- Front housing of an underwater gripper: it guides and seals the push rod that works the jaws.
- Datum: front face of the motor tube, on the axis, forward positive.
- Motor tube behind: M30 x 1 thread, then a smooth 31 mm bore over its last 7 mm.
- Screw drive inside: its carrier has an M25 x 1 thread ahead of a 26 mm pilot, and enters from behind.
- Rod: 12 mm, with its own O-rings at 48.5 and 53 in mid-stroke; it moves 2.5 back and 2 forward. Its 18 mm head, with a rubber buffer, ends at 41.5 and must stop there plus 2.
- Jaw carrier ahead: rear face at 51, socket 24 mm wide and 7 deep; three radial M2.5 screws at 54.8.
- Rod force 900 N at peak; 15 bar of sea water outside.
- Yearly need: 40.

Everything here must run true to the rod, so I cut the rod's bore and both threads in one chucking, from 6061-T6. The bore and the front spigot keep their hard anodising as the working surface.

The 12 mm bore runs from 43.5 to 57.8. Both O-rings stay inside it over the whole stroke, from about 45 to 56 with their grooves. Its rear shoulder at 43.5 is also the stop for the buffer.

Behind it the bore widens to 24 mm for the rod's head. The wall there is 3.5 mm. It is thinnest at the undercut of the M30 thread, 1.25 mm over the carrier's pilot, and even there 900 N over 107 mm² is only 8.4 MPa. An outside M30 x 1 thread screws into the motor tube, with an O-ring ahead of it to keep the thread dry. A 37 mm bead closes against the tube's face.

The front spigot is 23.92 mm across. Its three M2.5 holes are blind and end about 0.9 mm short of the rod's bore, so they open no leak.

The part in FreeCAD (millimetres):

```python
"""Gripper barrel."""

import math

import FreeCAD as App
import Part
from FreeCAD import Vector

EDGE = 0.5
PLAY = 0.025  # a side, where the barrel enters the motor tube's smooth bore
ANODISED_PLAY = 0.04  # a side, where a wet fit keeps its hard anodising
SEAL_GROOVES = {1.5: (1.25, 2), 2.5: (2, 3.4), 3.5: (2.75, 4.8)}  # cord: depth, width
GRIP_TUBE_END = 88
GRIP_LAND, GRIP_THREAD, GRIP_SPIGOT, GRIP_BARREL_R, GRIP_BEAD = 31, 30, 14, 15.5, (18.5, 3)
CARRIER_THREAD = 25
CARRIER_PILOT = (26, 7.5)
ROD_AT = 112
ROD_HEAD = (18, 16)
ROD_D = 12
ROD_PIN_AT = 152
BUFFER = 1.5  # a rubber ring ends the opening stroke
CLEVIS_AT = 139
CLEVIS_SOCKET = (24, 7)
CLEVIS_SCREW_ANGLES, CLEVIS_SCREW_AT = (90, 210, 330), 3.8
PIVOT_X = 14.5
PIVOT_AT = 164
LEVER = (-9, -1)
JAW_OPEN = 12.5
LINK_CENTRES = math.hypot(PIVOT_X + LEVER[0], PIVOT_AT + LEVER[1] - ROD_PIN_AT)
PITCH = {2: 0.4, 2.5: 0.45, 3: 0.5, 4: 0.7, 5: 0.8, 6: 1, 8: 1.25}  # ISO metric coarse
X, Y, Z = Vector(1, 0, 0), Vector(0, 1, 0), Vector(0, 0, 1)


def outline(*corners):
    """A closed face through corners (x, z); a third size rounds the corner, or chamfers it if negative."""
    points, turns = [Vector(c[0], 0, c[1]) for c in corners], []
    for k, (corner, point) in enumerate(zip(corners, points)):
        size = corner[2] if len(corner) > 2 else 0
        if not size:
            turns.append([point])
            continue
        back = (points[k - 1] - point).normalize()
        ahead = (points[(k + 1) % len(points)] - point).normalize()
        if size > 0:
            half = back.getAngle(ahead) / 2
            reach = size / math.tan(half)
            crown = [point + (back + ahead).normalize() * (size / math.sin(half) - size)]
        else:
            reach, crown = -size, []
        turns.append([point + back * reach, *crown, point + ahead * reach])
    edges = []
    for before, turn in zip(turns[-1:] + turns[:-1], turns):
        edges.append(Part.LineSegment(before[-1], turn[0]).toShape())
        if len(turn) > 1:
            edges.append((Part.Arc if len(turn) == 3 else Part.LineSegment)(*turn).toShape())
    return Part.Face(Part.Wire(edges))


def turned(*corners):
    """Revolves a half section of corners (radius, length)."""
    return outline(*corners).revolve(Vector(0, 0, 0), Z, 360)


def disc(d, start, end):
    return Part.makeCylinder(d / 2, end - start, Vector(0, 0, start))


def groove(inner, outer, start, end):
    return turned((inner / 2, start), (outer / 2, start), (outer / 2, end), (inner / 2, end))


def seal_groove(bore, at, cord=1.5):
    """The groove of an O-ring on a spigot that enters this bore."""
    depth, width = SEAL_GROOVES[cord]
    return groove(bore - 2 * depth, bore, at - width / 2, at + width / 2)


def relief(thread, start):
    """The undercut that ends a thread of 1 mm pitch."""
    return groove(thread - 1.5, thread, start, start + 2)


def tap(places, d, depth):
    """Blind threads, with the tap drill's hole and point beneath."""
    core, floor = d - PITCH[d], depth + 2 * PITCH[d]
    above = 1  # clear of the round surface
    hole = turned((0, above), (d / 2, above), (d / 2, -depth), (core / 2, -depth), (core / 2, -floor), (0, -floor - 0.3 * core))
    return [hole.transformed(place.toMatrix()) for place in places]


def around(angles, z, r):
    """Places round a piece's own z axis."""
    return [App.Placement(Vector(0, 0, 0), App.Rotation(Z, angle)) * App.Placement(Vector(r, 0, z), App.Rotation(Y, 90))
            for angle in angles]


def rod_travel(jaw_angle):
    """How far the rod moves forward when the jaws turn open by this angle."""
    lever = App.Rotation(Z, -jaw_angle).multVec(Vector(*LEVER, 0))
    return PIVOT_AT + lever.y - math.sqrt(LINK_CENTRES**2 - (PIVOT_X + lever.x) ** 2) - ROD_PIN_AT


ROD_OUT = round(rod_travel(JAW_OPEN), 1)

land, (bead_r, bead), front = GRIP_LAND / 2 - PLAY, GRIP_BEAD, CLEVIS_AT - GRIP_TUBE_END
spigot, end, room = CLEVIS_SOCKET[0] / 2 - ANODISED_PLAY, front + CLEVIS_SOCKET[1] - 0.2, CARRIER_THREAD / 2 - 0.5
stop = ROD_AT + ROD_HEAD[1] + BUFFER + ROD_OUT - GRIP_TUBE_END
barrel = turned(
    (room, -GRIP_SPIGOT), (GRIP_THREAD / 2, -GRIP_SPIGOT, -0.7), (GRIP_THREAD / 2, -6), (land, -6), (land, 0), (bead_r, 0), (bead_r, bead, 1.5),
    (GRIP_BARREL_R, bead), (GRIP_BARREL_R, front), (spigot, front), (spigot, end, -EDGE), (ROD_D / 2, end), (ROD_D / 2, stop, -EDGE), (room, stop))
barrel = barrel.cut(disc(CARRIER_THREAD, -GRIP_SPIGOT, CARRIER_PILOT[1] + 10 - GRIP_SPIGOT))  # M25 x 1
barrel = barrel.cut(disc(CARRIER_PILOT[0], -GRIP_SPIGOT, CARRIER_PILOT[1] - GRIP_SPIGOT))
barrel = barrel.cut(relief(GRIP_THREAD, -8))
barrel = barrel.cut(seal_groove(GRIP_LAND, -3.2))
for hole in tap(around(CLEVIS_SCREW_ANGLES, front + CLEVIS_SCREW_AT, spigot), 2.5, 3.5):
    barrel = barrel.cut(hole)

result = barrel.removeSplitter()
Part.show(result)
```
